A potentiometer reads the angle of a slowly turning shaft, and this bracket holds it in line and lets it be zeroed by a few degrees at assembly. The sensor has an M6 bush 5 mm long, with a nut 8 mm across flats. Two M2.5 standoffs face the bracket, each 11.5 mm from the shaft's axis and 60° to either side of the forward direction. A gearhead of 22 mm diameter passes through the same plane, 17.85 mm behind the axis, and the housing wall is 15.4 mm in front. That wall rounds into the roof at an inside radius of 14.9 mm, centred 0.5 mm in front of the axis and 0.35 mm above it. The only load is the sensor's friction and 6 g of its mass, indoors, in 500 machines a year.

With almost no load, a flat plate is enough. I cut it by laser from 1 mm aluminium 5052 and tumble the edges. It needs no bend, because the standoffs already set its height. At 1 mm it also leaves most of the 5 mm bush for the nut.

The middle hole is 6.2 mm for the M6 bush. The two screw holes are arcs about the shaft's axis, 2.9 mm wide, and their centres run 7° to either side. The whole sensor can therefore be turned to its zero without leaving the axis. Straight slots would do too, since they stray only 11.5 × (1 − cos 7°) = 0.09 mm from the arc and the screws have 0.2 mm of play, but the laser cuts an arc just as easily.

The rear edge is straight and lies 6 mm behind the axis. The gearhead begins at 17.85 − 11 = 6.85 mm, so 0.85 mm stays free, or 0.7 mm with the bracket turned by 7°. The front edge stops at 12 mm, 3.4 mm short of the housing wall. The upper front corner comes closer: only 0.8 mm stays free between it and the curve of the roof, so the outline must not grow there. The outline narrows toward the rear, and its corners have 4 mm radii.

The model, in OpenSCAD:

```openscad
// Sensor bracket.

$fn = 96;

STANDOFF_R = 11.5;
STANDOFF_ANGLE = 60;
BRACKET_T = 1;
ZEROING = 7;
BRACKET_OUTLINE = [[-6, -8], [3.5, -14.4], [12, -9.3], [12, 9.3], [3.5, 14.4], [-6, 8]];
BRACKET_R = 4;
POT_BUSH = 6;
CLEAR = 2.9;  // clearance hole for a 2.5 screw

eps = 0.01;

function polar(r, a) = r * [cos(a), sin(a)];

// Slot of width w along an arc of radius r, with round ends centred at angles from and to.
module slot_arc(r, from, to, w) {
    steps = 12;
    cap = 48;
    polygon([
        for (i = [1 : steps - 1]) polar(r + w / 2, from + (to - from) * i / steps),
        for (i = [0 : cap]) polar(r, to) + polar(w / 2, to + 180 * i / cap),
        for (i = [1 : steps - 1]) polar(r - w / 2, to + (from - to) * i / steps),
        for (i = [0 : cap]) polar(r, from) + polar(w / 2, from + 180 + 180 * i / cap)
    ]);
}

difference() {
    linear_extrude(BRACKET_T)
        offset(r = BRACKET_R) offset(delta = -BRACKET_R)
            polygon(BRACKET_OUTLINE);

    translate([0, 0, -eps])
        linear_extrude(BRACKET_T + 2 * eps) {
            circle(POT_BUSH / 2 + 0.1);
            for (side = [1, -1])  // slotted for zeroing
                slot_arc(STANDOFF_R, side * STANDOFF_ANGLE - ZEROING, side * STANDOFF_ANGLE + ZEROING, CLEAR);
        }
}
```
